A short upright post of slotted profile, 30 mm wide, carries the tipping bucket of a dosing machine and stands on a 5 mm table with a single screw under it, so it needs a second hold that also keeps it from turning. Taking the foot of the post's front face as datum, the table has an M5 thread 26 mm in front on the post's centre line, the face has an upright 8 mm slot that takes an M6 screw at any height, and a bracket overhangs at 55 mm. If the bucket jams, the post lifts at this point with about 250 N; seasoning falls here and is wiped off daily, and five pieces a year are wanted.

An angle bolted to table and post does both jobs, and at this number it should come from stock. I saw 35 mm off a stepped aluminium angle profile with 40 mm legs, which stays below the bracket and is a little wider than the post.

Each leg has a hole 26 mm from the corner, 5.5 mm for the table's screw and 6.6 mm for the slot's. The legs are 4 mm thick there and step up to 7 mm toward the corner. The step ends 15 mm out, so both washers lie flat.

The foot is weakest across its hole. With 250 N at 26 mm and a net width of 29.5 mm it sees 6,500 / 79 = 83 MPa, roughly half of what 6063-T6 yields at. The slot lets the M6 screw settle at the height of its hole, so the angle sits on the table without shims.

CAD program (CadQuery, mm):

```python
"""Post angle."""

import cadquery as cq

CLEAR = {3: 3.4, 4: 4.5, 5: 5.5, 6: 6.6, 8: 9}
ANGLE, ANGLE_T, ANGLE_W, ANGLE_HOLE, ANGLE_RIB = 40, 4, 35, 26, (7, 12, 15)

ANGLE_LEG = [(ANGLE, 0), (ANGLE, ANGLE_T), (ANGLE_RIB[2], ANGLE_T), (ANGLE_RIB[1], ANGLE_RIB[0])]  # each leg steps up toward the root
ANGLE_SECTION = [(0, 0), *ANGLE_LEG, (ANGLE_RIB[0], ANGLE_RIB[0]), *[(z, y) for y, z in ANGLE_LEG[::-1]]]

angle = (
    cq.Workplane("YZ")
    .polyline(ANGLE_SECTION)
    .close()
    .extrude(ANGLE_W / 2, both=True)
    .copyWorkplane(cq.Workplane("XY", origin=(0, 0, ANGLE_T)))
    .pushPoints([(0, ANGLE_HOLE)])
    .hole(CLEAR[5])
    .copyWorkplane(cq.Workplane("XZ"))
    .pushPoints([(0, ANGLE_HOLE)])
    .hole(CLEAR[6])
)

result = angle
```
